Inside a mains energy meter, this part keeps the display board 21 mm in front of the measuring board, because the plug header between them stops 0.5 mm short of bottoming and fingers press 1.6 N switches on the display board at y -16.5. With z 0 at the measuring board's front and x, y 0 at the centre of both boards, the measuring board is 49.2 × 64 mm with side notches 4.4 wide and 1.4 deep at y 10; the display board is 49.2 × 41 mm with side notches 4.4 wide and 1.6 deep at y -14, and both are 1.6 mm thick. The housing leaves 49.8 × 41.6 mm, the header fills 20.3 × 5.1 mm at y -12 and its pins meet their socket 5.5 mm before the boards are home; 50,000 a year are needed.

Since the header does not bottom, something else must set the 21 mm and take the push on the keys. The keys lie outside the header, towards the board's lower edge, so a push there would tip a board held by the header alone.

The spacer is therefore an open frame, 49.2 × 41 mm with 1.2 mm walls, whose front rim supports the display board all round its edge. The middle stays free for the header. At the rear, the upper and lower walls are cut away 13 mm high, so the frame stands on the measuring board along its two sides only.

Two spigots fit the display board's notches. Two pilots, 8 mm long, enter the measuring board's notches 2.5 mm before the header's pins reach their socket, so the pins arrive in line. The spigots have about 0.2 mm of play a side and do not grip, so the spacer and the display board must be held together by hand until the pins are in their socket; a spacer that drops off before then no longer guides them.

It is injection moulded in flame-retardant polycarbonate, which insulates, in a plain two-plate mould.

The model, in build123d:

```python
"""Board spacer. Stands on the measuring board and bears the display board's edge against a finger.

z counts from the back of the meter: the measuring board's front, z 0 in the brief, is at z 36 here.
"""

from math import radians, tan
from build123d import *

DRAFT, SHUT_OFF = 0.6, 3
SLOPE = tan(radians(DRAFT))
PLAY = 0.2  # by which the pilots are thicker than the walls
CUT = Mode.SUBTRACT
PCB = 1.6
SOCKET_H = 8.5
HEADER_H = 12
SUPPLY_Z = 11.8
BOARD_GAP = HEADER_H + SOCKET_H + 0.5  # the same behind the measuring board and in front of it, where the spacer sets it; the header does not bottom
MEASURING_Z = SUPPLY_Z + PCB + BOARD_GAP
DISPLAY_Z = MEASURING_Z + PCB + BOARD_GAP
BOARD_W = 49.2
MEASURING_H = 64
DISPLAY_H = 41
RIB = 1.2
SPACER_FOOT, SPACER_ARCH, PILOT_W, PILOT_L, PILOT_Y, SPIGOT_Y = 3, 13, 4, 8, 10, -14


def pad(w, h, z0, z1, at=((0, 0),), r=0, taper=DRAFT, mode=Mode.ADD):
    """Rectangles sketched at z0 and extruded to z1, narrowing by the draft."""
    way = 1 if z1 > z0 else -1
    with BuildSketch(Plane((0, 0, z0), (1, 0, 0), (0, 0, way))) as plan:
        with Locations(*[(x, way * y) for x, y in at]):
            RectangleRounded(w, h, r) if r else Rectangle(w, h)
    extrude(plan.sketch, abs(z1 - z0), taper=taper, mode=mode)


foot = MEASURING_Z + PCB
with BuildPart() as spacer:
    pad(BOARD_W, DISPLAY_H, foot, DISPLAY_Z, r=RIB + 0.5)
    pad(BOARD_W - 2 * RIB, DISPLAY_H - 2 * RIB, foot, DISPLAY_Z, r=0.5, mode=CUT)
    pad(BOARD_W - 2 * SPACER_FOOT, MEASURING_H, foot, foot + SPACER_ARCH, taper=SHUT_OFF, mode=CUT)
    # Spigots locate it on the display board, with play; pilots enter the measuring board before the header's pins meet their socket.
    for y, thick, start, end in ((SPIGOT_Y, RIB, DISPLAY_Z, DISPLAY_Z + PCB), (PILOT_Y, RIB + PLAY, foot, foot - PILOT_L)):
        x = (BOARD_W + thick) / 2 - RIB - (start - foot) * SLOPE
        pad(thick, PILOT_W, start, end, [(-x, y), (x, y)])

result = spacer.part
```
